A transformer of about 3 kg lies on its side in a flat case, with its ferrite yokes clamped at both ends. This part supports one yoke from below.

Datum: the floor, under the yoke's centre.
- Yoke: 102 mm wide, 32 mm high, 28 mm thick, corners rounded to 6 mm; its underside is 26.5 mm up. The fired width varies by up to 1 mm a side.
- An upper clamp half meets this part at 42.5 mm, the yoke's mid-height. It presses on the yoke with about 400 N.
- Threaded pillars stand on the floor 60 mm to either side, 3 mm outward of the yoke's centre: M4, 7.1 mm in diameter, 18.5 mm high. The upper half's screws run down into them.
- A 10 kV coil ends close to the yoke's inner face, so the part must not conduct.
- Ferrite at up to 100 °C.
- 600 a year.

The load is small and the heat and voltage are what matter, so I choose glass-epoxy laminate. It insulates and keeps its shape at 100 °C, and 600 pieces are milled without a mould.

The block is 136 mm long, 16 mm thick and 42.5 mm high, which fills the space from floor to parting face. A notch 104 mm wide and 16 mm deep takes the lower half of the yoke with 1 mm on each side for the fired size. It runs right through the thickness, so an end mill cuts it in straight passes, and the yoke's rounded corners clear its square ones.

The clamp and half the transformer's weight make about 415 N, on 90 × 16 mm of flat ferrite: 0.3 MPa.

At 120 mm pitch, 8 mm holes drop over the pillars and locate the block, with 4 mm of wall all round. The screws pass down the same holes.

CAD program (CadQuery, mm):

```python
"""Core cradle. Z = 0 is the parting face, 42.5 above the floor, and the block hangs down from it.
Y = 0 is the middle of its thickness, in line with the pillars and 3 outward of the yoke's centre."""

import cadquery as cq

HEIGHT = 88
SHEET = 1.5
MID_Z = HEIGHT / 2
YOKE_W = 102
YOKE_H = 32
SADDLE_L = 136
SADDLE_T = 16
SADDLE_PITCH = 120
NOTCH_W = YOKE_W + 2
CRADLE_H, CRADLE_NOTCH, CRADLE_HOLE = MID_Z - SHEET, YOKE_H / 2, 8
height = CRADLE_H
notch = CRADLE_NOTCH
hole = CRADLE_HOLE

half = (
    cq.Workplane("XY")
    .rect(SADDLE_L, SADDLE_T)
    .extrude(-height)
    .faces(">Z")
    .workplane(origin=(0, 0, 0))
    .rect(NOTCH_W, SADDLE_T)
    .cutBlind(-notch)
    .faces(">Z")
    .workplane(origin=(0, 0, 0))
    .pushPoints([(-SADDLE_PITCH / 2, 0), (SADDLE_PITCH / 2, 0)])
    .hole(hole)
)

result = half
```
